- Closes the rear of a servo motor, carries its rear bearing and seats the position sensor. Datum: the face on the motor body, z = 0, rearward positive.
- Body: 76 bore in front. Outside it is 79 round, with four bars 52 wide that stand out to 80 across. M6 mounting screws, heads 10 across, lie beside it on a 90 circle, at 45° to the bars. M3 tie screws at (±22, ±36) have heads 5.6 × 2.4. A 2 mm pin stands out 3 at (37, −16).
- Cover: meets the shield at z = 4.5 with a 75 bore. Its M3 screws arrive at (±36, ±22) and need threads.
- Bearing bushing: steel, 38.06 outside, from z = −10 to 1.5. Load 113 N radial.
- Spring washer, 34.5 outside, from z = 2 to 3.5; pushes rearward with 90 N.
- Shaft: 15 across, ends in a thinner stub from z = 4.
- Sensor carrier: 48 round foot at z = 7, M2.5 screws at (±21, 0), peg 2.1 × 0.9 at radius 21, 20°.
- An electrical plug reaches z = −6 outside radius 26.
- IP65, up to 98 °C; 50,000 a year.

Two spigots back to back, with a hub between them, make a natural die casting. A380 fills the thin ribs, and turning gives the fits.

Each spigot is 5.5 mm long with an O-ring groove. The front one thus ends at z = −5.5, just behind the plug.

The bushing's bore is 38 mm, a 0.06 mm shrink fit, in a hub with a 3 mm wall. The spring washer has a 35.4 mm pocket behind it and bears on a web at z = 3.5. A 17 mm hole clears the shaft.

The tie screws sit on ears only 1.5 mm thick. Their heads end at z = 3.9 and stay clear of the cover at 4.5. The side bars keep the full 4.5 mm for the cover screws' threads.

The carrier drops into a turned seat, 48.1 mm wide and 1 mm deep, so it is centred within 0.05 mm. A 2.2 mm hole takes its peg, and bosses under its screws give them depth.

The model, in CadQuery:

```python
"""Rear shield."""

from math import atan2, cos, degrees, hypot, radians, sin, sqrt, tan
import cadquery as cq

FRAME, BAR, BODY_D, EDGE_R, ROOT_R = 80, 52, 79, 2, 3  # the circle clears the heads of the M6 mounting screws by 0.5
HALF = FRAME / 2
SHIELD_AT = 97
COVER_AT = 101.5
SHIELD_T = COVER_AT - SHIELD_AT
CORNER_IN, CORNER_OUT = 22, 36
TIE_SPOTS = [(i * CORNER_IN, j * CORNER_OUT) for i in (1, -1) for j in (1, -1)]
COVER_SPOTS = [(y, x) for x, y in TIE_SPOTS]
DOWEL_SPOT = (37, -16)
DOWEL_SLIP = 2.2
LEAD_IN = 0.5
EDGE_BREAK = 0.3
CORNER_R = 0.5
CAST_DRAFT = 1.5
CORE_DRAFT = 3
PITCH = {2.5: 0.45, 3: 0.5, 6: 1, 8: 1}
CLEAR = {2.5: 2.9, 3: 3.4, 8: 8.2}
END_BORE, STATOR_BORE, SPIGOT_PLAY, COVER_PLAY, SPIGOT_L, SPIGOT_WALL = 75, 76, 0.04, 0.35, 5.5, 3.5
GROOVE_W = 2
GROOVE_DEPTH = 1.2
GROOVE_FROM = 1.5
RIB_T = 2
REAR_BEARING, REAR_BEARING_AT = (15, 35, 11, 21.4), 88
BUSHING_BORE = 38
BUSHING_L = 11.5
WAVE_AT = REAR_BEARING_AT + REAR_BEARING[2]
WAVE_H = 1.5
EAR_R, EAR_T, HEAD_ROOM = 3.4, 1.5, 3.2
REAR_HUB_D, REAR_HUB_Z, REAR_DISH_Z, REAR_BORE, REAR_RIB_H, WAVE_POCKET_D = 44, -10, 1.5, 17, 3.5, 35.4
SEAT_Z, SEAT_RIM_Z, SEAT_RIM_D, SEAT_PLAY = 7, 8, 53, 0.1
SHIELD_BOSS_Z, ENCODER_TAP, ENCODER_DRILL = -3, 5.5, 6.5
CARRIER_D = 48
COLUMN_D = 5.6
ENCODER_SPOTS = [(21, 0), (-21, 0)]
PEG_ON = 21
PEG_ANGLE = 20
FOOT_PEG_H = 0.9


def polar(r, angle):
    return r * cos(radians(angle)), r * sin(radians(angle))


def lean(height, angle):
    return height * tan(radians(angle))


def tap_drill(d):
    return d - PITCH[d]


def half_section(points, rounded=(), radius=1):
    """A profile of (r, z) points to revolve about z; the corners listed are rounded."""
    face = cq.Face.makeFromWires(cq.Wire.makePolygon([cq.Vector(r, 0, z) for r, z in points], close=True))
    if rounded:
        face = face.fillet2D(radius, [v for v in face.Vertices() if any(hypot(v.X - r, v.Z - z) < 1e-6 for r, z in rounded)])
    return cq.Workplane("XZ").newObject([face])


def cross_section(z, inset):
    """The body's outline at a height: two side bars that stand on a circle, all drawn in by the inset."""
    half, side, r = HALF - inset, BAR / 2 - inset, BODY_D / 2 - inset
    edge_x, edge_y = HALF - EDGE_R, BAR / 2 - EDGE_R
    reach, root_y = BODY_D / 2 + ROOT_R, BAR / 2 + ROOT_R
    root_x = sqrt(reach**2 - root_y**2)
    x, y = root_x * r / reach, root_y * r / reach
    return (
        cq.Workplane("XY", origin=(0, 0, z))
        .moveTo(half, -edge_y)
        .lineTo(half, edge_y)
        .tangentArcPoint((edge_x, side), relative=False)
        .lineTo(root_x, side)
        .tangentArcPoint((x, y), relative=False)
        .threePointArc((0, r), (-x, y))
        .tangentArcPoint((-root_x, side), relative=False)
        .lineTo(-edge_x, side)
        .tangentArcPoint((-half, edge_y), relative=False)
        .lineTo(-half, -edge_y)
        .tangentArcPoint((-edge_x, -side), relative=False)
        .lineTo(-root_x, -side)
        .tangentArcPoint((-x, -y), relative=False)
        .threePointArc((0, -r), (x, -y))
        .tangentArcPoint((root_x, -side), relative=False)
        .lineTo(edge_x, -side)
        .tangentArcPoint((half, -edge_y), relative=False)
        .close()
        .val()
    )


def spigot(bore, root, way, play=SPIGOT_PLAY):
    """The outside of a spigot with its O-ring groove, from its root to its end."""
    r, floor = (bore - play) / 2, bore / 2 - GROOVE_DEPTH
    steps = [(r, 0), (r, GROOVE_FROM), (floor, GROOVE_FROM), (floor, GROOVE_FROM + GROOVE_W), (r, GROOVE_FROM + GROOVE_W), (r, SPIGOT_L - LEAD_IN), (r - LEAD_IN, SPIGOT_L)]
    return [(x, root + way * z) for x, z in steps]


WEB_Z = WAVE_AT + WAVE_H - SHIELD_AT
SHIELD_FRONT_SPIGOT, SHIELD_REAR_SPIGOT = spigot(STATOR_BORE, 0, -1), spigot(END_BORE, SHIELD_T, 1, COVER_PLAY)
BUSHING_END = REAR_HUB_Z + BUSHING_L
SHIELD_BORE = [(BUSHING_BORE / 2 + LEAD_IN, REAR_HUB_Z), (BUSHING_BORE / 2, REAR_HUB_Z + LEAD_IN), (BUSHING_BORE / 2, BUSHING_END), (WAVE_POCKET_D / 2, BUSHING_END),
               (WAVE_POCKET_D / 2, WEB_Z), (REAR_BORE / 2, WEB_Z), (REAR_BORE / 2, SEAT_Z)]
SHIELD_SEAT = [((CARRIER_D + SEAT_PLAY) / 2, SEAT_Z), ((CARRIER_D + SEAT_PLAY) / 2, SEAT_RIM_Z - EDGE_BREAK), ((CARRIER_D + SEAT_PLAY) / 2 + EDGE_BREAK, SEAT_RIM_Z)]
SHIELD_REAR_DISH = [(SEAT_RIM_D / 2, SEAT_RIM_Z), (SEAT_RIM_D / 2 + lean(SEAT_RIM_Z - SHIELD_T, CORE_DRAFT), SHIELD_T),
                    (END_BORE / 2 - SPIGOT_WALL, SHIELD_T), (END_BORE / 2 - SPIGOT_WALL + lean(SPIGOT_L, CORE_DRAFT), SHIELD_T + SPIGOT_L)]
SHIELD_FRONT_DISH = [(STATOR_BORE / 2 - SPIGOT_WALL + lean(SPIGOT_L, CORE_DRAFT), -SPIGOT_L), (STATOR_BORE / 2 - SPIGOT_WALL - lean(REAR_DISH_Z, CORE_DRAFT), REAR_DISH_Z),
                     (REAR_HUB_D / 2 + lean(REAR_DISH_Z - REAR_HUB_Z, CORE_DRAFT), REAR_DISH_Z), (REAR_HUB_D / 2, REAR_HUB_Z)]
SHIELD_FILLETS = [*SHIELD_REAR_DISH[1:3], *SHIELD_FRONT_DISH[1:3]]
PEG_SPOT = polar(PEG_ON, PEG_ANGLE)


def shield_plate():
    """The plate with two side bars, and four thin ears whose screw heads lie in the gap before the cover."""
    plate = cq.Workplane(obj=cq.Solid.makeLoft([cross_section(0, 0), cross_section(SHIELD_T, lean(SHIELD_T, CAST_DRAFT))], True))
    for x, y in TIE_SPOTS:
        ear = (
            cq.Workplane("XY")
            .center(0.9 * x, 0.9 * y)
            .slot2D(0.2 * hypot(x, y) + 2 * EAR_R, 2 * EAR_R, degrees(atan2(y, x)))
            .extrude(EAR_T, taper=CAST_DRAFT)
        )
        plate = plate.union(ear)
    for x, y in TIE_SPOTS:
        room = cq.Solid.makeCone(HEAD_ROOM, HEAD_ROOM + lean(SHIELD_T, CORE_DRAFT), SHIELD_T, cq.Vector(x, y, EAR_T))
        plate = plate.cut(cq.Workplane(obj=room))
    bore = cq.Workplane("XY", origin=(0, 0, -1)).circle(END_BORE / 2 - GROOVE_DEPTH).extrude(SHIELD_T + 2)
    return plate.cut(bore)


def is_boss_root(edge):
    """Whether an encoder boss meets the hub in this edge."""
    p = edge.positionAt(0.5)
    return (
        abs(p.y) < COLUMN_D / 2
        and REAR_HUB_D / 2 < hypot(p.x, p.y) < REAR_HUB_D / 2 + 1.7
        and SHIELD_BOSS_Z - 0.01 < p.z < REAR_DISH_Z - 0.01
    )


def is_rib_root(edge):
    """Whether a rib meets the hub, the dish or the spigot wall in this edge."""
    p = edge.positionAt(0.5)
    r = hypot(p.x, p.y)
    at_hub = REAR_HUB_D / 2 < r < REAR_HUB_D / 2 + 2.5
    at_wall = STATOR_BORE / 2 - SPIGOT_WALL - 2 < r < STATOR_BORE / 2 - SPIGOT_WALL + 0.5
    at_dish = p.z > REAR_DISH_Z - 0.01
    return (
        abs(abs(p.x) - abs(p.y)) / sqrt(2) < RIB_T
        and REAR_DISH_Z - REAR_RIB_H - 0.01 < p.z < REAR_DISH_Z + 0.01
        and (at_hub or at_wall or at_dish)
    )


def with_shield_webs(body):
    """Bosses under the encoder screws, and four ribs round the hub."""
    bosses = (
        cq.Workplane("XY", origin=(0, 0, REAR_DISH_Z))
        .pushPoints([(REAR_HUB_D / 2, 0), (-REAR_HUB_D / 2, 0)])
        .circle(COLUMN_D / 2)
        .extrude(SHIELD_BOSS_Z - REAR_DISH_Z, taper=CORE_DRAFT)
    )
    casting = body.union(bosses).edges().filter(is_boss_root).fillet(CORNER_R)
    rib_l, slope = (STATOR_BORE - REAR_HUB_D) / 2 - 1, lean(REAR_RIB_H, CORE_DRAFT)
    rib = (
        cq.Workplane("XY", origin=(0, 0, REAR_DISH_Z))
        .center((REAR_HUB_D + STATOR_BORE - SPIGOT_WALL) / 4 - 0.5, 0)
        .rect(rib_l, RIB_T + 2 * slope)
        .workplane(offset=-REAR_RIB_H)
        .rect(rib_l - 2 * slope, RIB_T)
        .loft()
    )
    for angle in (45, 135, 225, 315):
        casting = casting.union(rib.rotate((0, 0, 0), (0, 0, 1), angle))
    return casting.edges().filter(is_rib_root).fillet(CORNER_R)


profile = half_section([*SHIELD_BORE, *SHIELD_SEAT, *SHIELD_REAR_DISH, *SHIELD_REAR_SPIGOT[::-1], *SHIELD_FRONT_SPIGOT, *SHIELD_FRONT_DISH], SHIELD_FILLETS)
shield = shield_plate().union(profile.revolve(360, (0, 0, 0), (0, 1, 0)))
shield = with_shield_webs(shield)
shield = (
    shield.copyWorkplane(cq.Workplane("XY", origin=(0, 0, SEAT_Z)))
    .pushPoints(TIE_SPOTS)
    .hole(CLEAR[3])
    .pushPoints(COVER_SPOTS)
    .hole(3)
    .pushPoints([DOWEL_SPOT])
    .hole(DOWEL_SLIP)
    .pushPoints(ENCODER_SPOTS)
    .cboreHole(tap_drill(2.5), 2.5, ENCODER_TAP, ENCODER_DRILL)
    .pushPoints([PEG_SPOT])
    .hole(DOWEL_SLIP, 2 * FOOT_PEG_H)
)

result = shield
```
